- Carries and drives one propeller of a toy quadcopter.
- Datum: rotor axis; heights from the aircraft's floor, mm.
- Bushes: two, oiled bronze, bore 2; outer faces at z 25.4 and 35.8. The shaft goes in from above and needs 0.1 to 0.2 end play.
- Gear: plastic, pressed on from below; blind bore 1.48, from z 25.38 down to z 21.6. Its top face runs on the lower bush. Its height sets the mesh, so it needs a positive stop.
- Propeller: hexagon socket 2.68 across flats, z 36.1 to 45.3, closed by a 1 mm web; an M1.6 × 4 screw holds it from above and must be removable.
- Load: 5.6 mN m and 0.5 N of lift at peak, up to 9,000 rpm; damp grass, no later oiling.
- Quantity: 200,000 a year.

Three diameters that grow toward the top suit both the assembly from above and forming from wire, which at 200,000 a year wastes far less than turning. Stainless 304 stands damp grass.

The lowest step is a 1.5 mm seat, knurled for the gear. It ends at a shoulder at z 25.38, which stops the gear at the right height. Peak torque gives 16 × 5.6 / (π × 1.5³) = 8 MPa there. The journal is 1.97 mm and is ground where the bushes run. A second shoulder stands 10.55 mm above the first, over 10.4 mm of bushes, so the end play is 0.15 mm.

Above it the shaft is a hexagon, 2.6 mm across flats, which drives the propeller without a pin. It also makes room for the thread: an M1.6 hole leaves 0.5 mm of wall under the flats, where the journal would have less than 0.2 mm. The thread is 3.8 mm deep for a screw that enters 3 mm.

The model, in CadQuery:

```python
"""Rotor shaft. A knurled seat for the gear, the journal, and a hexagon that drives the propeller."""

import math
import cadquery as cq

TOWER_BOTTOM = 25.9
TOWER_TOP = 35.3
FLANGE_THICK = 0.5
JOURNAL_D, SHAFT_BOTTOM, SHAFT_TOP, SHAFT_HEX, HEX_LEAD_IN = 1.97, 21.9, 45.3, 2.6, 0.35
GEAR_SEAT_D = 1.5
GEAR_SEAT_TOP = TOWER_BOTTOM - FLANGE_THICK - 0.02  # as in flight: the thrust lifts the gear's hub on to the lower bush
END_PLAY = 0.15  # set by the shaft's two shoulders
SHAFT_SHOULDER = GEAR_SEAT_TOP + TOWER_TOP - TOWER_BOTTOM + 2 * FLANGE_THICK + END_PLAY
SHAFT_THREAD, THREAD_DEPTH, TAP_DRILL, DRILL_DEPTH = 1.6, 3.8, 1.25, 4.8
tan = lambda degrees: math.tan(math.radians(degrees))


def turned(points):
    """A half section (r, z) revolved about z."""
    return cq.Workplane("XZ").polyline(points).close().revolve(360, (0, 0, 0), (0, 1, 0))


seat, point = GEAR_SEAT_D / 2, TAP_DRILL / 2 / tan(59)
corner = SHAFT_HEX / math.sqrt(3)

shaft = turned([(0, SHAFT_BOTTOM), (seat - 0.2, SHAFT_BOTTOM), (seat, SHAFT_BOTTOM + 0.35), (seat, GEAR_SEAT_TOP), (JOURNAL_D / 2, GEAR_SEAT_TOP),
                (JOURNAL_D / 2, SHAFT_SHOULDER), (0, SHAFT_SHOULDER)])
hexagon = cq.Workplane("XY", origin=(0, 0, SHAFT_SHOULDER)).polygon(6, 2 * corner).extrude(SHAFT_TOP - SHAFT_SHOULDER)
lead_in = turned([(corner - HEX_LEAD_IN, SHAFT_TOP), (corner + 1, SHAFT_TOP), (corner + 1, SHAFT_TOP - HEX_LEAD_IN - 1)])
bore = turned([(0, SHAFT_TOP), (SHAFT_THREAD / 2, SHAFT_TOP), (SHAFT_THREAD / 2, SHAFT_TOP - THREAD_DEPTH), (TAP_DRILL / 2, SHAFT_TOP - THREAD_DEPTH),
               (TAP_DRILL / 2, SHAFT_TOP - DRILL_DEPTH), (0, SHAFT_TOP - DRILL_DEPTH - point)])

result = shaft.union(hexagon).cut(lead_in).cut(bore)
```
